The front of a drone's camera shows a gloss-black panel between a silver frame and the raised ring round the lens. The panel lies in the frame's recess, 0.35 mm deep. From the lens axis, the recess reaches 7.1 mm up and down; its sides bow from 8.3 mm at the corners to 9.1 mm at mid-height, and the corners have a 0.7 mm radius. The ring is 12.2 mm across and rises 0.85 mm above the recess floor. The floor has a round relief, 2 mm wide and 0.45 mm deep, 7.6 mm to one side of the axis. There is no load but a finger's touch. 100,000 a year are needed.

Only looks matter here, so I choose black polystyrene (HIPS) from a polished injection mould, which needs no painting. The plate follows the recess with 0.05 mm of room, and its 12.3 mm hole leaves the same round the ring.

At 0.8 mm thick it stands 0.45 mm proud of the frame and ends 0.05 mm below the ring's edge, so panel and ring read as one step. A thinner plate would be harder to fill above and below the hole, where only 0.9 mm of width is left. The back edges have a small chamfer, 0.3 by 0.2 mm, which leads the plate into the recess and over the ring.

A gate mark on the face or rim would show. I gate on the back, at the relief 7.6 mm from the axis, where the plate is 2.9 mm wide and the scar has room. The flat back is then free for glue.

The melt parts round the hole and meets again opposite the gate, so a weld line crosses the face there, and gloss black would show it. A polished mould alone doesn't prevent that: its face must be heated to about 110 °C while it fills, then cooled before the plate is ejected.

CAD program (build123d, mm):

```python
"""Faceplate."""

import math
from build123d import *

FACE_HALF, FACE_HIGH = 10.7, 8.6
BEZEL_D = 12.2
CUT = Mode.SUBTRACT


def both(half):
    """A whole plan from its +x half."""
    return [*half, *((-x, *rest) for x, *rest in reversed(half) if x)]


def outline(corners, inset=0):
    """The face inside corners (x, y, radius), listed anticlockwise, with its edges moved in by inset."""
    spots = [Vector(c[0], c[1]) for c in corners]
    ends = []
    for k, corner in enumerate(corners):
        a, b = (spots[k] - spots[k - 1]).normalized(), (spots[(k + 1) % len(spots)] - spots[k]).normalized()
        turn = math.atan2(a.cross(b).Z, a.dot(b))
        inward = Vector(0, 0, 1).cross(a + b).normalized()
        spot = spots[k] + inward * (inset / math.cos(turn / 2))
        if len(corner) > 2 and corner[2]:
            r = max(corner[2] - inset * math.copysign(1, turn), 0.2)
            run = r * abs(math.tan(turn / 2))
            ends.append((spot - a * run, spot + inward * math.copysign(r / math.cos(turn / 2) - r, turn), spot + b * run))
        else:
            ends.append((spot,))
    edges = []
    for here, after in zip(ends, ends[1:] + ends[:1]):
        if len(here) == 3:
            edges.append(Edge.make_three_point_arc(*here))
        if (after[0] - here[-1]).length > 1e-5:
            edges.append(Edge.make_line(here[-1], after[0]))
    return Face(Wire(edges))


FACE_PLAN = both([(FACE_HALF - 1.1, -FACE_HIGH, 2.2), (FACE_HALF + 0.15, 0, 22), (FACE_HALF - 1.1, FACE_HIGH, 2.2)])
BEZEL_RIM = 1.0
FACEPLATE = 0.8  # thickness, of which 0.45 stands proud of the frame

with BuildPart() as plate:
    with BuildSketch():
        add(outline(FACE_PLAN, BEZEL_RIM + 0.55))
        Circle(BEZEL_D / 2 + 0.05, mode=CUT)
    extrude(amount=FACEPLATE)
    chamfer(plate.edges().group_by(Axis.Z)[0], 0.3, 0.2, reference=plate.faces().sort_by(Axis.Z)[0])

result = plate.part
```
